A warehouse robot carries its right drive wheel on a rocking frame. This arm joins the wheel's axle clamp and brake to the frame's cross tube and pivot. Datum: the wheel axis; y rearward, z up.

- Axle clamp on the inner face: pilot 23.97 mm across and 10 long on the axis, four M6 threads at y ±22, z ±11
- Brake, 25 mm thick, flat on the outer face over those threads: three M4 × 30 screws on an 85 mm circle, one at the top. The clamp's pilot must centre it too.
- Pivot bush, 12 mm outside, at y 75, z 0
- Steel cross tube, 25 mm square, centred at y 80, z 34
- Rocks 5.5° each way over a wall at y 53 to 56 that ends at z −16.5, and ahead of a web at y 100.5 that ends at z 5.5
- Gap at the pivot: 13 mm, bush flange included
- Tyre load 420 N with shock, 57 mm outside the arm's middle
- 300 a year

The offset tyre decides the thickness. It twists the arm with 420 N × 57 mm = 24 N m, and the narrowest section between axle and tube is 63 mm high. At 6 mm thick the shear stress is 3 × 24,000 / (63 × 6²) = 32 MPa. At 3 mm it would be four times as much, and the wheel would lean.

So the arm is a flat plate of 6 mm S355, laser-cut. The clamp's 10 mm pilot passes through its 24 mm hole and stands 4 mm out to centre the brake. The four M6 holes are countersunk from outside, because the brake lies flat over them. The three brake holes are tapped M4, and take the last 5 mm of the screws.

The tube enters a 25.4 mm square opening and is welded there. The laser cuts the bush's seat and the pilot's hole 0.5 mm small. Both are reamed after welding, to 12 H7 and 24 H7, since heat moves them and the pilot is only 0.03 mm smaller than its hole. The lower edge steps up behind the axle to pass over the wall, and the lower rear corner slopes away from the web.

The part in build123d (millimetres):

```python
"""Right swing arm. Here z = 0 is the floor and x = 0 the robot's middle: the wheel axis lies at y 0, z 82.5, and the arm's outer face at x -182."""

import functools
import math
from build123d import *

def grid(x, y, centre=(0, 0)):
    """The four corners of a rectangle of holes."""
    return [(centre[0] + sx * x / 2, centre[1] + sy * y / 2) for sy in (-1, 1) for sx in (-1, 1)]


def ring_of(d, count, start=0):
    return [(d / 2 * math.cos(a), d / 2 * math.sin(a)) for a in (math.radians(start + 360 * k / count) for k in range(count))]


HEAVY = 4
PLATE = 6
CLEAR = {3: 3.4, 4: 4.5, 5: 5.5, 6: 6.6, 8: 9}  # clearance holes, ISO 273 medium
COUNTERSINK = {3: 6.8, 4: 9, 5: 11.2, 6: 13.5}  # for ISO 10642 heads
TAB_PLAY = 0.2
WHEEL_X = 236
WHEEL_R = 82.5
BRAKE_Z = (-54, -29)
BRAKE_SCREWS = ring_of(85, 3, 90)
PILOT_D = 24
CLAMP_SCREWS = grid(44, 22)
CASTOR_H = 100
PIVOT_Y = 75
PIVOT_Z = WHEEL_R
ARM_OUT = WHEEL_X + BRAKE_Z[0]
ARM_IN = ARM_OUT - PLATE
SWING_ARM = [(-46, 54, 6), (44, 54, 6), (50, 72, 4), (88, 70, 8), (98, 100, 20), (98, 137, 6), (-20, 131, 26), (-46, 106, 26)]  # y, z, radius
SWING_TUBE = 25
SWING_TUBE_R = 4
SWING_TUBE_Y = 80
BUSH_D = 12
CUT = Mode.SUBTRACT


def along(x):
    """The plane at x with y across and z up; it faces +x."""
    return Plane.YZ.offset(x)


def facing(point, way):
    """The place at a point whose z runs that way."""
    return Plane(point, z_dir=way, x_dir=(0, 1, 0) if abs(way[0]) > 0.9 else (1, 0, 0)).location


def outline(points, radius=0):
    """A face inside these corners, which are rounded by one radius or by a third number of their own."""
    with BuildSketch() as sketch:
        with BuildLine():
            Polyline(*[p[:2] for p in points], close=True)
        make_face()
        for p in points:
            if r := p[2] if len(p) > 2 else radius:
                fillet(sketch.vertices().sort_by_distance((*p[:2], 0))[0], r)
    face = sketch.face()
    return face if face.normal_at().Z > 0 else -face


def moved_to(spots, centre):
    return [(centre[0] + x, centre[1] + y) for x, y in spots]


PIVOT = (PIVOT_Y, PIVOT_Z)
SWING_TUBE_MID = (SWING_TUBE_Y, CASTOR_H + HEAVY + SWING_TUBE / 2)
ARM_BRAKE_SCREWS, ARM_CLAMP_SCREWS = moved_to(BRAKE_SCREWS, (0, WHEEL_R)), moved_to(CLAMP_SCREWS, (0, WHEEL_R))


@functools.cache
def make_left_swing_arm():
    with BuildPart() as arm:
        with BuildSketch(along(ARM_IN)):
            add(outline(SWING_ARM))
            with Locations(SWING_TUBE_MID):
                RectangleRounded(SWING_TUBE + 2 * TAB_PLAY, SWING_TUBE + 2 * TAB_PLAY, SWING_TUBE_R, mode=CUT)
            for spots, d in (([PIVOT], BUSH_D), ([(0, WHEEL_R)], PILOT_D), (ARM_BRAKE_SCREWS, 4)):
                with Locations(*spots):
                    Circle(d / 2, mode=CUT)
        extrude(amount=PLATE)
        with Locations(*[facing((ARM_OUT, y, z), (1, 0, 0)) for y, z in ARM_CLAMP_SCREWS]):
            CounterSinkHole(CLEAR[6] / 2, COUNTERSINK[6] / 2, counter_sink_angle=90)
    return arm.part


part = make_left_swing_arm()

with BuildPart() as other:
    add(part.mirror(Plane.YZ))

result = other.part
```
